Under a crutch's armpit membrane, a hidden skeleton must hold the membrane's edge and rock on the stem. Datum: rocking axis, along y (outer side negative); x along the saddle, z up.

- Membrane: hooks round a rim. Its ridge is 48 mm up; the outer lobe hangs to z = -29, the inner one to -86. Eight 5.1 mm buttonholes, four per horn, at x = ±104, pitched 8.5 mm about y = 7. Underside 42.5 mm up, sagging an estimated 28 mm at 670 N, with an inward pull on the horns of about the same force.
- Stem head: 11 mm wide, 35.5 mm long, top at z = 5. Its shoulders fall at 15° from z = 1.2 on the axis; the frame stops on them at 15° of rocking.
- Post: 5 mm, 45 mm under its head, on two 10 × 1 mm washers.
- A 6 mm foam pad lies over the head.
- The 30 mm tube rises to z = -8.
- 30,000 a year.

The membrane pulls the horns inward about as hard as the arm presses, so the rim has to resist folding as well as carry weight. Glass-filled nylon, injection moulded, gives rim, pegs and socket in one piece.

The rim is a 4.4 mm flange with a rib beneath. On the long inner lobe it widens inward, and two wings prop it from the socket. Each wing is a web of 3.5 to 4.3 mm under a flange, and sweeps into the rim on a 28 mm radius. A hollow bracket carries the short outer lobe. The wings' fillets remain the place to test.

The socket straddles the stem's head with cheeks 36 mm apart. Its 4.5 mm end walls land on the shoulders at 15°. The roof, 9.5 mm up, squeezes the pad. The yoke's top stays at 12.5 mm, with rounded edges, because the membrane nearly reaches it at 670 N. Eight 5 mm pegs take the membrane's pull at the horns.

The model, in CadQuery:

```python
"""Saddle frame."""

from math import cos, radians, sin, tan
import cadquery as cq

UP = (True, True, False)
DRAFT, LEAST_DRAFT = 1, 0.6
RIDGE, CROWN_R, CROWN_TURN, FLANK_R, FLANK_TURN = 48, 24, 58, 125, 24
SWEEP_R, SWEEP_TURN, HORN_R = 550, 10, 50
SWEEP_LEAN = 45  # the ends curve toward the chest as far as they curve up
END_X, END_LEAN = 100, 14  # the saddle's end at the pivot's height
SPLIT_Y = 6  # where the two lobes meet


def end_at(z):
    return END_X + z * tan(radians(END_LEAN)), z


NEAR_LOBE = [(end_at(-18), 62), ((0, -33), 330)]  # corners and their radii
FAR_LOBE = [(end_at(-2), 400), ((61, -78), 48), ((0, -89), 190)]
FAR_RIM = [(end_at(RIDGE), 60), ((86, -6), 40), ((82, -36.5), 40), *FAR_LOBE[1:]]  # the long lobe's rim widens inward at the wings, where the mesh's pull bends it most
SKIN = 2
RIM = 6.4
RIB = 11.5
HEM_IN = 2
RIB_IN = 9.2
FIELD_IN = 13.5
PEG_D, PEG_X, PEG_Y, PEGS, PEG_PITCH = 5, 104, 7, 4, 8.5  # pegs on each horn, over which the membrane is buttoned
RIM_LIFT = 4  # the rim is deeper along the short lobe, where it bends most
CHEEK, CHEEK_T, ROOF, YOKE_TOP, YOKE_R, WAIST = 18, 3.5, 9.5, 12.5, 5, -13
TAB_Z, TAB_R, TAB_Y, TAB_HALF, TAB_WALL = -46, 5, -36, 18, 2.4
WING_TOP, WING_R, HAUNCH_X = 8, 6, 66  # the filleted wings reach down to the waist; beyond HAUNCH_X they run on down to the rim, so that the mould draws
WING_ENDS = [(14.5, 18.45, 3.5, DRAFT), (90, 33, 4.3, 12)]  # a wing's web at root and tip: x and y at the waist, thickness, lean
WING_TIP_R, WING_TIP_Z, WING_ROOT_Z = 28, 26, WING_TOP + 1.5  # a wing's top sweeps up into the rim on this radius; its height at tip and root
WING_FLANGE, WING_WIDE = 3.5, 11  # its flange: thickness, and width at the root; it runs out at the tip
TUNNEL = [(-CHEEK - 0.4, WAIST), (-CHEEK, ROOF), (CHEEK, ROOF), (CHEEK + 0.4, WAIST)]
BRACKET = ([(-34.5, WAIST), (-22.5, YOKE_TOP), (-CHEEK, YOKE_TOP), *TUNNEL[1::-1], (-21, -24), (-21.4, TAB_Z),
            (TAB_Y + 0.4, TAB_Z), (TAB_Y, -24)],
           [(19, 14), (19.4, WAIST), (TAB_HALF, -28), (14, TAB_Z)])
SOCKET = ([(-CHEEK - 1, YOKE_TOP), (-CHEEK - 1, ROOF), *TUNNEL[2:], (CHEEK + CHEEK_T + 0.5, WAIST), (CHEEK + CHEEK_T, YOKE_TOP)],
          [(16.3, 14), (16.6, WAIST - 1)])
POCKET = ([(-21.4, 14), (-21.9, WAIST + 1), (-23.3, -23), (-23.7, TAB_Z + TAB_WALL), (-32.9, TAB_Z + TAB_WALL), (-33.5, 14)],
          [(16.2, 14), (15.8, WAIST), (15.3, -28), (11.4, TAB_Z)])
WINDOW = [(2.5, -29), (2.5, -40), (9, -40), (11.5, -29)]
ROCK, SOCKET_X, SOCKET_WALL = 15, 16, 4.5
POST_HOLE = 5.2
PIVOT_L = 45
PIVOT_SEAT = 10.5
SHIM_T = 1
SEAT_Y = PIVOT_L / 2 - SHIM_T
FLANGE_Z = -3
STOP_Z = (FLANGE_Z + SOCKET_X * sin(radians(ROCK))) / cos(radians(ROCK))  # the foot of the socket's end walls


def rounded_outline(plane, corners):
    """A closed outline through corners, each given with its radius; the first one is sharp."""
    drawing = plane.moveTo(*corners[0][0])
    for (before, _), (point, r), (after, _) in zip(corners, corners[1:], corners[2:] + corners[:1]):
        if not r:
            drawing = drawing.lineTo(*point)
            continue
        corner = cq.Vector(*point)
        back = (cq.Vector(*before) - corner).normalized()
        ahead = (cq.Vector(*after) - corner).normalized()
        half = back.getAngle(ahead) / 2
        start, end = corner + back * (r / tan(half)), corner + ahead * (r / tan(half))
        middle = corner + (back + ahead).normalized() * (r / sin(half) - r)
        drawing = drawing.lineTo(start.x, start.y).threePointArc((middle.x, middle.y), (end.x, end.y))
    return drawing.close()


def vault(depth):
    """All that lies more than depth under the saddle's face: an arch, swept in a shallow curve that ends in two horns."""
    lean = radians(SWEEP_LEAN)
    pivot = (SWEEP_R * sin(lean), RIDGE + SWEEP_R * cos(lean))
    along = (pivot[0] - cos(lean), pivot[1] + sin(lean))
    axis = (0, *pivot), (0, *along)

    turns = [radians(90 - CROWN_TURN - turn) for turn in (0, FLANK_TURN / 2, FLANK_TURN)]
    flank_y = (CROWN_R - FLANK_R) * cos(turns[0])
    flank_z = RIDGE - CROWN_R + (CROWN_R - FLANK_R) * sin(turns[0])
    top, middle, foot = [(flank_y + (FLANK_R - depth) * cos(t), flank_z + (FLANK_R - depth) * sin(t)) for t in turns]
    skirt = (foot[0] + 140 * sin(turns[2]), foot[1] - 140 * cos(turns[2]))
    arch = (
        cq.Workplane("YZ")
        .moveTo(*skirt)
        .lineTo(*foot)
        .threePointArc(middle, top)
        .threePointArc((0, RIDGE - depth), (-top[0], top[1]))
        .threePointArc((-middle[0], middle[1]), (-foot[0], foot[1]))
        .lineTo(-skirt[0], skirt[1])
        .close()
    )
    body = arch.revolve(2 * SWEEP_TURN, pivot, along).rotate(*axis, -SWEEP_TURN)
    end = arch.toPending().revolve(50, (1, RIDGE + HORN_R), (0, RIDGE + HORN_R)).rotate(*axis, SWEEP_TURN)
    return body.union(end).union(end.mirror("YZ"))


def outline(far, inset, rim=False, origin=(0, 0, 0)):
    """One lobe seen from the side, or the line that its rim's inner edge and rib follow."""
    half = [(end_at(100), 0), *((FAR_RIM if rim else FAR_LOBE) if far else NEAR_LOBE)]
    corners = half + [((-x, z), r) for (x, z), r in half[-2::-1]]
    return rounded_outline(cq.Workplane("XZ", origin=origin), corners).offset2D(-inset)


def lobes(inset, lift=0):
    """Both outlines, each drawn out to its own side; for the rim's inside, the short one is lifted and the long one narrowed."""
    near = outline(False, inset, origin=(0, SPLIT_Y, lift)).extrude(90)
    far = outline(True, inset, rim=lift > 0, origin=(0, SPLIT_Y, 0)).extrude(-90)
    return near.union(far)


def layer(outer, inner, inset, lift=0):
    return vault(outer).intersect(lobes(inset, lift)).cut(vault(inner))


def pegs():
    """Upright rods through both horns."""
    return (
        cq.Workplane(origin=(0, PEG_Y, RIDGE - RIDGE / 4))
        .rarray(2 * PEG_X, PEG_PITCH, 2, PEGS)
        .circle(PEG_D / 2)
        .extrude(RIDGE / 2)
    )


def prism(section, side):
    across = cq.Workplane("XZ", origin=(0, 60, 0)).polyline([*side, *[(-x, z) for x, z in side[::-1]]]).close().extrude(120)
    return cq.Workplane("YZ", origin=(-30, 0, 0)).polyline(section).close().extrude(60).intersect(across)


def yoke_bores(way):
    """What is cored from one side: the pivot's hole and seat, and on the near side the tab's windows."""
    hole = cq.Workplane("XZ", origin=(0, way * (CHEEK - 1), 0)).circle(POST_HOLE / 2).extrude(-way * 10)
    seat = cq.Workplane("XZ", origin=(0, way * SEAT_Y, 0)).circle(PIVOT_SEAT / 2).extrude(-way * 60)
    bores = hole.union(seat)
    if way < 0:
        window = (
            cq.Workplane("XZ", origin=(0, TAB_Y + TAB_WALL + 1, 0))
            .polyline(WINDOW)
            .close()
            .extrude(50)
            .edges("|Y")
            .fillet(1)
        )
        bores = bores.union(window).union(window.mirror("YZ"))
    return bores


def under_wings():
    """The arch between the wings' haunches."""
    foot = HAUNCH_X + 0.5
    top = foot + 3 * WAIST * tan(radians(LEAST_DRAFT))
    return (
        cq.Workplane("XZ", origin=(0, 90, 0))
        .polyline([(-foot, 4 * WAIST), (foot, 4 * WAIST), (top, WAIST), (-top, WAIST)])
        .close()
        .extrude(180)
        .edges("|Y and >Z")
        .fillet(WING_R)
    )


def over_wings():
    """The opening between yoke and rim; its round corners are the fillets of the wings' tops."""
    above = cq.Workplane(origin=(0, 0, WING_TOP)).box(4 * END_X, 200, 100, centered=UP)
    yoke = (
        cq.Workplane(origin=(0, 0, -0.4))
        .box(2 * SOCKET_X + 1.2, 200, 2 * YOKE_TOP)
        .edges("|Y")
        .fillet(YOKE_R)
    )
    roots = cq.selectors.BoxSelector((-2 * SOCKET_X, -1, WING_TOP - 0.1), (2 * SOCKET_X, 1, WING_TOP + 0.1))
    return (
        outline(True, FIELD_IN - 0.2, rim=True, origin=(0, 90, 0))
        .extrude(180)
        .intersect(above)
        .edges("|Y and <Z")
        .fillet(WING_TIP_R)
        .cut(yoke)
        .edges(roots)
        .fillet(WING_R)
        .union(cq.Workplane(origin=(0, 0, WING_ROOT_Z)).box(4 * SOCKET_X, 180, WING_TIP_Z, centered=UP))
    )


def wings():
    """Two flanged webs from the socket's far cheek to the rim; each twists, so that its tip laps the rim's rib over its whole height."""
    root, under, (tip_x, tip_y, *_) = (SOCKET_X, CHEEK - WING_WIDE), WING_TOP - WING_FLANGE, WING_ENDS[1]
    ends = []
    for x, y, thickness, lean in WING_ENDS:
        corners = [(0, 3.5 * WAIST), (thickness, 3.5 * WAIST), (thickness, WING_TIP_Z), (0, WING_TIP_Z)]
        points = [cq.Vector(x, y + u - (z - WAIST) * tan(radians(lean)), z) for u, z in corners]
        ends.append(cq.Wire.makePolygon(points, close=True))
    web = cq.Workplane(obj=cq.Solid.makeLoft(ends))
    flange = rounded_outline(
        cq.Workplane(origin=(0, 0, under)),
        [((SOCKET_X - 1, -2), 0), ((SOCKET_X, -2), 0), (root, WING_R), ((tip_x, tip_y - 3.8), 0),
         ((tip_x, tip_y - 2), 0), ((SOCKET_X - 1, CHEEK + 2), 0)],
    ).extrude(WING_TIP_Z - under, taper=-DRAFT)
    wing = web.union(flange)
    return wing.union(wing.mirror("YZ")).intersect(lobes(RIB_IN + 1, RIM_LIFT)).cut(under_wings())


def wing_tips():
    """What makes the fillets at the wings' tips flush with the rim's rib."""
    return (
        cq.Workplane(origin=(0, SPLIT_Y, WING_ROOT_Z + 1))
        .box(2 * END_X, 60, WING_TIP_Z - WING_ROOT_Z, centered=(True, False, False))
        .intersect(layer(RIB - WING_FLANGE, RIB, RIB_IN + 2, RIM_LIFT))
    )


def yoke_corners():
    """What rounds the yoke's top, on which the mesh lands under a very heavy load."""
    foot = (0, 0, YOKE_TOP - YOKE_R - 0.3)
    rounded = (
        cq.Workplane(origin=foot)
        .box(2 * SOCKET_X + 1.4, 2 * (CHEEK + CHEEK_T + 0.5), YOKE_R + 0.2, centered=UP)
        .edges(">Z or (|Z and <Y)")
        .fillet(YOKE_R)
    )
    return cq.Workplane(origin=foot).box(4 * CHEEK, 4 * CHEEK, 2 * YOKE_R, centered=UP).cut(rounded)


# the socket's end walls, which stop the rocking
end_wall = (
    cq.Workplane("XZ", origin=(0, CHEEK + 1, 0))
    .polyline([(SOCKET_X, STOP_Z), (SOCKET_X + 0.2, ROOF + 1), (SOCKET_X - SOCKET_WALL - 0.2, ROOF + 1), (SOCKET_X - SOCKET_WALL, STOP_Z)])
    .close()
    .extrude(2 * (CHEEK + 1))
)

rim = (
    layer(SKIN, RIM, HEM_IN)
    .union(layer(RIM - 1, RIB, RIB_IN, RIM_LIFT))
    .cut(lobes(FIELD_IN, RIM_LIFT))
)

frame = (
    prism(*BRACKET)
    .faces("<Z")
    .edges("|Y")
    .fillet(TAB_R)
    .union(prism(*SOCKET))
    .union(end_wall)
    .union(end_wall.mirror("YZ"))
    .cut(yoke_corners())
    .union(rim)
    .union(wings().union(wing_tips()).cut(over_wings()))
    .union(pegs().intersect(vault(0)).cut(vault(SKIN + 1)))
    .cut(prism(*POCKET))
    .cut(yoke_bores(-1))
    .cut(yoke_bores(1))
)

result = frame
```
